This is the target that trips the end-of-travel safety sensor on a robot's rail carriage. There is one for each end of the travel, so we need 600 a year.

The target is welded to a shield's upright outer face; y counts outward from there. The inductive sensor covers y = 30 to 46, is 36 mm long in the direction of travel, and passes 3 mm above the target with a range of 8. A home sensor at y = 14 to 30 will see the target too, which does no harm.

The sensor's middle must reach the target 50 mm before the carriage touches its buffers. The buffers then give by up to 40 mm, and the signal must not drop out during that. The carriage arrives at up to 500 mm/s. Dust and weld spatter are normal here.

A safety signal that comes and then goes again would be worse than none, so length comes first. The sensor's middle travels 50 mm over the dog to buffer contact and 40 more as the buffers give. Half the sensor's face adds 18, which makes 108 mm. I make the dog 120, so 12 mm of steel still lies beyond the face at the very end.

The width has to reach the far side of the sensor at y = 46. At 50 mm the dog covers the whole face with 4 to spare.

S235 flat bar, 50 × 10, sawn to length, gives both sizes with one cut. The 10 mm edge takes a good fillet weld to the shield, and mild steel triggers the sensor at its full range. The same piece serves both ends of the rail.

The part in FreeCAD (millimetres):

```python
"""Limit dog, centred on the origin: the shield's face, y = 0 in the brief, lies at y = -25 here."""

import FreeCAD as App
import Part
from FreeCAD import Vector

LIMIT_DOG = (120, 50, 10)

result = Part.makeBox(*LIMIT_DOG, Vector(*LIMIT_DOG) * -0.5)
Part.show(result)
```
